This part joins an arm's web to two hangers that carry a cable tray, and to the upright of a cable chain. Positions are (x, y) in mm, on the plane of the web's and hangers' tops.

- Web, x -22.5 to 189.5, y 350.5 to 358.5: M4 threads at x 41, 98, 148, y 355.
- Hangers, y 371.5 to 393, each 52 mm long, centred on x 64 and 164: M4 threads at x 44.5, 65, 144.5, 165, y 383.5; M3 at x 85.5 and 185.5, y 375.5 and 388.5.
- Upright, standing on top: M4 bolts at x 16 and 30, y 368.
- Cable underneath: tied at x 114, y 370.5.
- Tie saddle on top: M3 screw at (193, 336). A linear actuator's body lies 0.9 below the plane there, and 0.5 below it at its foot, behind y 349.
- A motor housing fills y below 350, up to x 178.5.

A hand may press 100 N on the tray at y 473, or on the upright's arm at x -61. Indoors; 200 a year.

Everything meets on one plane, so a flat plate does it, laser-cut with no bends. The hanger load bends it at the web's rear edge: 100 N x 115 mm = 11.5 N m. If the hanger at x 164 takes it all, about 64.5 mm of width works, since the web ends at x 189.5, and 3 mm of steel sees 119 MPa. The upright gives 100 N x 77 mm at its first bolt, 128 MPa if the plate's full width shares it. Aluminium of that thickness would bend three times as far.

The front edge stays at y 350.8, behind the motor housing. Only from x 181, past the housing's end, does a 22.5 mm tab reach forward to carry the tie saddle. Its M3 hole is tapped in the plate, since a nut won't fit in the 0.9 mm below.

The four M3 hanger holes are countersunk. Two 4.5 mm holes, 12 mm apart, take the tie round the cable. One rear corner is cut off at 14.5 mm.

The model, in build123d:

```python
"""Joining plate."""

from collections import namedtuple
from build123d import *

DOWN = (0, 0, -1)
REAR = (0, 1, 0)
RIGHT = (1, 0, 0)
PITCH = {2: 0.4, 2.5: 0.45, 3: 0.5, 4: 0.7, 5: 0.8, 6: 1}
CLEAR = {2: 2.4, 2.5: 2.9, 3: 3.4, 4: 4.5, 5: 5.5, 6: 6.6}
SUNK_HEAD = 2.24  # ISO 10642: head diameter over thread diameter
LEAD_IN = 0.3
ARM_Y = 350.5
PLATE_THICK, PLATE_X, PLATE_REAR, PLATE_CHAMFER = 3, (0, 203.5), 395.5, 14.5
TAB_X, TAB_FRONT, TAB_HOLE = 181, 327.5, (193, 336)
PLATE_SCREW_XS, PLATE_SCREW_Y = (41, 98, 148), ARM_Y + 4.5
HANGER_XS = (64, 164)
HANGER_CAP_SCREWS, HANGER_FLUSH_SCREWS = ((-19.5, 383.5), (1, 383.5)), ((21.5, 388.5), (21.5, 375.5))
CABLE_RUN_Y = 370.5
RISER_Y = (356, 380)
RISER_SCREW_XS = (16, 30)
TIE_PITCH = 12
HANGING = (Align.CENTER, Align.CENTER, Align.MAX)
Holes = namedtuple("Holes", "name kind way spots d depth head sink", defaults=(0, 0))


def cut_holes(patterns):
    """Cuts hole patterns into the part that is being built."""
    for h in patterns:
        with Locations([facing(spot, -Vector(h.way)) for spot in h.spots]):
            Cylinder(h.d / 2, h.depth, align=HANGING, mode=Mode.SUBTRACT)
            if h.kind == "blind tap":
                Cylinder((h.d - PITCH[h.d]) / 2, h.depth + 3 * PITCH[h.d], align=HANGING, mode=Mode.SUBTRACT)
            elif h.kind == "counterbore":
                Cylinder(h.head / 2, h.sink, align=HANGING, mode=Mode.SUBTRACT)
            elif h.kind == "countersink":
                Cone(h.d / 2, h.head / 2, (h.head - h.d) / 2, align=HANGING, mode=Mode.SUBTRACT)
            elif h.kind in ("seat", "ream"):
                Cone(h.d / 2, h.d / 2 + LEAD_IN, LEAD_IN, align=HANGING, mode=Mode.SUBTRACT)
            if h.kind == "ream":  # the drill's point
                with Locations((0, 0, -h.depth)):
                    Cone(0, h.d / 2, 0.3 * h.d, align=HANGING, mode=Mode.SUBTRACT)


def facing(spot, way):
    """A place at spot whose z axis points that way."""
    return Plane(origin=spot, x_dir=REAR if Vector(way).X else RIGHT, z_dir=way).location


def outline(corners):
    """A polygon from corners (u, v, radius)."""
    turn = sum(p[0] * q[1] - q[0] * p[1] for p, q in zip(corners, corners[1:] + corners[:1]))
    with BuildSketch() as sketch:
        Polygon(*[c[:2] for c in (corners if turn > 0 else corners[::-1])], align=None)
        for radius in sorted({c[2] for c in corners} - {0}):
            spots = [Vector(c[:2]) for c in corners if c[2] == radius]
            fillet([v for v in sketch.vertices() if any((Vector(v) - s).length < 1e-4 for s in spots)], radius)
    return sketch.sketch


def plate_screw_spots(z):
    return [(x, PLATE_SCREW_Y, z) for x in PLATE_SCREW_XS]


def hanger_spots(screws, z, xs=HANGER_XS):
    return [(x + u, y, z) for x in xs for u, y in screws]


def riser_screw_spots(z):
    return [(x, sum(RISER_Y) / 2, z) for x in RISER_SCREW_XS]


def plate_tie_spots():  # for a tie round the cable underneath, between the hangers
    return [(sum(HANGER_XS) / 2, CABLE_RUN_Y + s * TIE_PITCH / 2, 0) for s in (-1, 1)]


def joining_plate_blank():
    (left, right), front = PLATE_X, ARM_Y + 0.3
    with BuildSketch() as blank:
        add(outline([(left, front, 1), (TAB_X, front, 1.5), (TAB_X, TAB_FRONT, 2), (right, TAB_FRONT, 2), (right, PLATE_REAR - PLATE_CHAMFER, 1),
                     (right - PLATE_CHAMFER, PLATE_REAR, 1), (left, PLATE_REAR, 2)]))
        with Locations(hanger_spots(HANGER_CAP_SCREWS, 0) + riser_screw_spots(0) + plate_tie_spots()):
            Circle(CLEAR[4] / 2, mode=Mode.SUBTRACT)
    return blank.sketch


def joining_plate_holes():
    return [Holes("tie mount", "tap", DOWN, [(*TAB_HOLE, PLATE_THICK)], 3, PLATE_THICK),
            Holes("joining screws", "drill", DOWN, plate_screw_spots(PLATE_THICK), CLEAR[4], PLATE_THICK),
            Holes("hanger screws", "countersink", DOWN, hanger_spots(HANGER_FLUSH_SCREWS, PLATE_THICK), CLEAR[3], PLATE_THICK, SUNK_HEAD * 3)]


with BuildPart() as plate:
    with BuildSketch():
        add(joining_plate_blank())
    extrude(amount=PLATE_THICK)
    cut_holes(joining_plate_holes())

result = plate.part
```
